This is half of the cage round a small quadcopter. The other half, below the equator, should be the same piece turned over. Measure from the cage's centre; heights are from the equator, in mm.

It sits on four bumpers whose seats are at height 3. They offer M1.6 threads at radius 100.7, at 22.5° and every 45° from there, and 2.0 holes at radius 96.3, at 45° and every 90°. Notches 7.6 wide at both sets of angles take its feet.

Blade tips sweep to radius 90.3 at height 10. A battery 76 x 29 must pass through the middle. Its strap ends at height 30.5 and needs 12 of spring before the floor. At 0° and 180° a camera and an antenna look out, so keep the side open there, 40 wide and up to height 23.

The 270 g aircraft drops 50 onto this piece: about 30 N. Keep it light. 4,000 a year.

Height follows from the battery: 30.5 + 12 = 42.5 mm. At 4,000 a year a mould pays, and polycarbonate is tough enough to spring.

A shallow cap runs down to a knee, then into legs leaning 8°. The legs pass the blade tips with 4 mm to spare, and their lean frees them from the tool. The wall is 2 mm.

The middle is a ring with a 93 mm bore, because the battery's diagonal is 81 mm. Eight smaller rings tie it to the legs by ribs. These are 1.75 mm wide at the top and widen downwards with 0.6° of draft. Every cell opens along the draw, so the tool needs no slides. No rib crosses the side at 0° or 180°.

Eight lugs, 1.5 mm thick, take the screws. Four pegs of 1.8 mm enter the bumpers' holes and locate the ribs beside the blades. The piece is symmetrical, so one tool makes both halves. Its stiffness, and its strength at 30 N, remain to be tested.

The model, in FreeCAD:

```python
"""Dome. One half of the cage; the other is the same piece turned over."""

import math
import FreeCAD as App
import Part
from FreeCAD import Vector

EQUATOR = 42.5  # from the equator, where z is 0, up to the top of the middle ring (the pole)
M16_CLEAR = 1.8
DOME_WALL = 2
CAP_R = 199  # inner sphere
CAP_APEX = 46.1
KNEE_R = 4
SKIRT_LEAN = 8
POLE_ID, POLE_OD = 93, 100.5
POLE_T, POLE_BEVEL, POLE_BLEND = 2.2, 0.6, 2.5
RING_AT = 71.5
RING_D = 22.8  # centre line
RIB_W = 1.75  # at the height of the pole; the draft widens it towards the rim
RIB_DRAFT = 0.6
TIE_ON_RING, TIE_ON_POLE = 136, 17.5  # where a short rib meets each ring, in degrees
CELL_R = 1.8
RIBS_MEET = 97  # two long ribs cross on this radius, at a node
NODES = 8
NODE_ANGLE = 180 / NODES
NODE_R = 96.3
LUG_R = 100.7
LUG_D = 4.6
LUG_T = 1.5
PEG_D, PEG_L = 1.8, 1.8
RIM_HALF = 3  # the seats of the two domes

ORIGIN = Vector(0, 0, 0)
UP = Vector(0, 0, 1)


def polar(radius, angle):
    return Vector(radius * math.cos(math.radians(angle)), radius * math.sin(math.radians(angle)), 0)


def lean(height, angle):
    return height * math.tan(math.radians(angle))


def arc(centre, start, end):
    """Three points of the shorter arc from start to end."""
    middle = ((start - centre) + (end - centre)).normalize()
    return [start, centre + middle * (start - centre).Length, end]


def outline(pieces):
    """Closed wire through corners (one point) and arcs (three points), with straight lines between them."""
    edges = []
    for piece, following in zip(pieces, pieces[1:] + pieces[:1]):
        if len(piece) == 3:
            edges.append(Part.Arc(*piece).toShape())
        if (following[0] - piece[-1]).Length > 1e-6:
            edges.append(Part.LineSegment(piece[-1], following[0]).toShape())
    return Part.Wire(edges)


def mirrored(pieces, angle):
    """The pieces in reverse order, mirrored in a line through the origin."""
    c, s = math.cos(math.radians(2 * angle)), math.sin(math.radians(2 * angle))
    return [[Vector(c * p.x + s * p.y, s * p.x - c * p.y, 0) for p in reversed(piece)] for piece in reversed(pieces)]


def corner(hub, radius, start, end, side, grow):
    """Fillet from a circle round hub to the left (1) or right (-1) side of a rib that leaves the circle."""
    along = (end - start).normalize()
    across = Vector(-along.y, along.x, 0) * side
    offset = start + across * (RIB_W / 2 + CELL_R) - hub
    offset = offset - along * offset.dot(along)
    centre = hub + offset + along * math.sqrt((radius + CELL_R) ** 2 - offset.Length ** 2)
    r = CELL_R - grow
    return arc(centre, centre + (hub - centre).normalize() * r, centre - across * r)


def dome_section(wall):
    """Half section of the room under a dome, grown by wall, from the rim up: a leaning skirt, a knee, a spherical cap and the pole."""
    foot = NODE_R - DOME_WALL / 2 + wall
    cap_r, knee_r = CAP_R + wall, KNEE_R + wall
    cap = Vector(0, CAP_APEX - CAP_R, 0)
    skirt = polar(1, SKIRT_LEAN)  # square to the skirt
    reach = (Vector(foot, RIM_HALF, 0) - cap).dot(skirt) - knee_r
    bend = polar(1, SKIRT_LEAN + math.degrees(math.acos(reach / (cap_r - knee_r))))
    knee = cap + bend * (cap_r - knee_r)
    knee_top = knee + bend * knee_r

    # the side of the pole leaves the cap on its way up from root to top
    top, root = (POLE_OD / 2 - POLE_BEVEL, POLE_OD / 2 + POLE_BLEND) if wall else (POLE_ID / 2, POLE_ID / 2 + 0.1)
    pole_root = Vector(root, EQUATOR - POLE_T, 0)
    pole_top = Vector(top, EQUATOR, 0)
    along = (pole_top - pole_root).normalize()
    offset = pole_root - cap
    b = offset.dot(along)
    cap_top = pole_root + along * (math.sqrt(b ** 2 + cap_r ** 2 - offset.Length ** 2) - b)
    return [
        [Vector(foot, RIM_HALF, 0)],
        arc(knee, knee + skirt * knee_r, knee_top),
        arc(cap, knee_top, cap_top),
        [pole_top],
    ]


def dome_cells(grow):
    """The cells between rings and ribs, in plan, at the ring on the x axis. Rings and ribs are grown by grow per side."""
    centre = Vector(RING_AT, 0, 0)
    node = polar(RIBS_MEET, NODE_ANGLE)
    half_w = RIB_W / 2 + grow
    ring_r, pole_r = (RING_D + RIB_W) / 2, POLE_OD / 2
    on_ring = centre + polar(RING_D / 2, TIE_ON_RING)
    on_pole = polar((POLE_ID + POLE_OD) / 4, TIE_ON_POLE)

    # between the pole, the ring and its two short ribs
    half = [
        corner(ORIGIN, pole_r, on_pole, on_ring, -1, grow),
        corner(centre, ring_r, on_ring, on_pole, 1, grow)[::-1],
    ]
    other = mirrored(half, 0)
    inner = outline(half + [arc(centre, half[-1][-1], other[0][0])] + other + [arc(ORIGIN, other[-1][-1], half[0][0])])

    # between two rings, from the pole to the node
    spread = (node - centre).getAngle(node)
    tie = corner(centre, ring_r, on_ring, on_pole, -1, grow)[::-1]
    long_rib = corner(centre, ring_r, centre, node, 1, grow)
    half = [
        corner(ORIGIN, pole_r, on_pole, on_ring, 1, grow),
        tie,
        arc(centre, tie[-1], long_rib[0]),
        long_rib,
    ]
    other = mirrored(half, NODE_ANGLE)
    tip = polar(RIBS_MEET - half_w / math.sin(spread), NODE_ANGLE)
    between = outline(half + [[tip]] + other + [arc(ORIGIN, other[-1][-1], half[0][0])])

    # outside the ring, open to the rim
    crossing = node + polar(half_w / math.cos(spread), NODE_ANGLE - 90)
    outside = crossing + polar(20, NODE_ANGLE - math.degrees(spread))
    half = [corner(centre, ring_r, centre, node, -1, grow), [crossing], [outside]]
    other = mirrored(half, 0)
    outer = outline(half + other + [arc(centre, other[-1][-1], half[0][0])])

    # the same, split by a middle rib
    middle = corner(centre, ring_r, centre, Vector(LUG_R, 0, 0), 1, grow)[::-1]
    split = outline(half + [[Vector(outside.x, half_w, 0)], middle, arc(centre, middle[-1], half[0][0])])
    return [inner, between, outer, split]


outside_wall = dome_section(DOME_WALL)
inside_wall = [piece[::-1] for piece in reversed(dome_section(0))]
section = Part.Face(outline(outside_wall + inside_wall)).rotated(ORIGIN, Vector(1, 0, 0), 90)
dome = Part.makeSolid(section.revolve(ORIGIN, UP, 360).Shells[0])

cell_foot = Vector(0, 0, 0.5)
cell_top = Vector(0, 0, EQUATOR + 0.5)
shrink = lean(EQUATOR, RIB_DRAFT)
inner, between, outer, split = [
    Part.makeLoft([low.translated(cell_foot), high.translated(cell_top)], True, True)
    for low, high in zip(dome_cells(shrink), dome_cells(0))
]
eye_r = (RING_D - RIB_W) / 2
eye = Part.makeCone(eye_r - shrink, eye_r, EQUATOR, Vector(RING_AT, 0, 0.5))

cells = []
for i in range(NODES):
    group = [eye, inner, between]
    if i % 2:
        group += [split, split.mirror(ORIGIN, Vector(0, 1, 0))]
    else:
        group.append(outer)
    cells += [cell.rotated(ORIGIN, UP, i * 360 / NODES) for cell in group]
dome = dome.cut(cells).removeSplitter()

lug = Part.Face(outline([
    [Vector(NODE_R, -LUG_D / 2, 0)],
    [Vector(LUG_R, -LUG_D / 2, 0), Vector(LUG_R + LUG_D / 2, 0, 0), Vector(LUG_R, LUG_D / 2, 0)],
    [Vector(NODE_R, LUG_D / 2, 0)],
])).extrude(Vector(0, 0, LUG_T))
lug = lug.cut(Part.makeCylinder(M16_CLEAR / 2, LUG_T, Vector(LUG_R, 0, 0)))
lug.translate(Vector(0, 0, RIM_HALF))
lugs = [lug.rotated(ORIGIN, UP, NODE_ANGLE + i * 360 / NODES) for i in range(NODES)]

# pegs that seat the middle ribs in the bumpers
peg = Part.makeCone(PEG_D / 2 - lean(PEG_L, 3), PEG_D / 2, PEG_L, Vector(NODE_R, 0, RIM_HALF - PEG_L))
pegs = [peg.rotated(ORIGIN, UP, 45 + i * 90) for i in range(4)]

result = dome.multiFuse(lugs + pegs).removeSplitter()
Part.show(result)
```
